We need 400,000 a year of a small cap that closes the side of a drone's camera mount and is also the pivot on which the camera tilts; there are two on each drone. Measure everything outward along the tilt axis from the camera's middle.

The camera's side is at 16.2 mm and has a 4.4 mm hole through a wall about 1 mm thick. The mount's cheek starts at 16.4 mm with a 4.46 mm bore up to 18.8 mm. It then opens into a hollow barrel of ABS, 17.6 mm outside and 15.1 mm inside, whose rim is at 24.3 mm. The camera is already between the cheeks when the cap goes in from outside.

It turns 90 degrees, slowly and by a servo, and must not rattle. A thumb can push the camera back with 30 N, shared by the two sides. The cap is in plain view and never needs to come off.

Since the camera is in place first, the pivot has to arrive from outside, so cap and pin are one piece. It is injection moulded in ABS, like the barrel, so that the two can be cemented for good.

A 15.04 mm spigot, 1.3 mm long, centres the cap in the barrel, and a 17.4 mm rim covers the joint. The crown is domed out to 26.8 mm.

The pin is 4.4 mm across where it enters the cheek and reaches in to 13.8 mm, right through the camera's wall. Its draft brings it to about 4.3 mm there, which leaves just under 0.1 mm of play for turning. The tip is tapered to find the hole.

Nothing solid takes up that play, nor the 0.2 mm between the camera and each cheek, so on a dry pin the camera would rattle when the rotors shake it. The last 3 mm of each pin therefore get a smear of stiff damping grease that is safe on ABS before the cap goes in. It fills the play round the pin and resists quick sliding along it, yet gives way to the servo's slow turn. It is kept off the spigot, which is cemented.

The pin is hollow, with a wall of about 1 mm where it carries the camera. Half of 30 N over its 10 mm² is 1.5 MPa in shear, which is little for ABS.

A pin stepped up by 0.2 mm all round at 19 mm, just clear of the cheek's bore, would be stiffer, but its wall would reach 1.37 mm at the crown, which is only 1 mm thick, and a ring could sink into the face that is in plain view. So the pin has no step, and draft alone thickens its wall to about 1.2 mm there. That is still more than the crown, so the crown gets a spark-eroded texture of about Ra 3 µm to hide the faint ring that is left.

The model, in CadQuery:

```python
"""Cheek cap."""

import cadquery as cq

WALL = 1.0
CAMERA_X = 16.2
BARREL_WALL = 1.25
BARREL_R = 8.8
BARREL_X = (19.2, 24.3)
NECK_X = 16.4
CAP_X = 26.8
PIN_D = 4.4

rim, pin, pilot = BARREL_X[1], PIN_D / 2, BARREL_R - BARREL_WALL - 0.03
# The crown's face is spark-eroded to about Ra 3 µm; the pin's last 3 mm get damping grease before the cap goes in.
cap = (
    cq.Workplane("XZ")
    .polyline([
        (0, CAP_X),
        (BARREL_R - 2.6, CAP_X),
        (BARREL_R - 0.1, rim + 0.4),
        (BARREL_R - 0.1, rim),
        (pilot, rim),
        (pilot - 0.02, rim - 1.0),
        (pilot - 0.2, rim - 1.3),
        (pilot - WALL, rim - 1.3),
        (pilot - WALL - 0.05, rim + 0.7),
        (BARREL_R - 3.0, CAP_X - WALL),
        (pin + 0.1, CAP_X - WALL),
        (pin, NECK_X + 2.6),
        (pin - 0.06, CAMERA_X - 2.0),
        (pin - 0.4, CAMERA_X - 2.4),
        (pin - 0.95, CAMERA_X - 2.4),
        (pin - 1.07, CAP_X - WALL),
        (0, CAP_X - WALL),
    ])
    .close()
    .revolve(360, (0, 0), (0, 1))
    .faces(">Z")
    .edges()
    .fillet(0.5)
)

result = cap
```
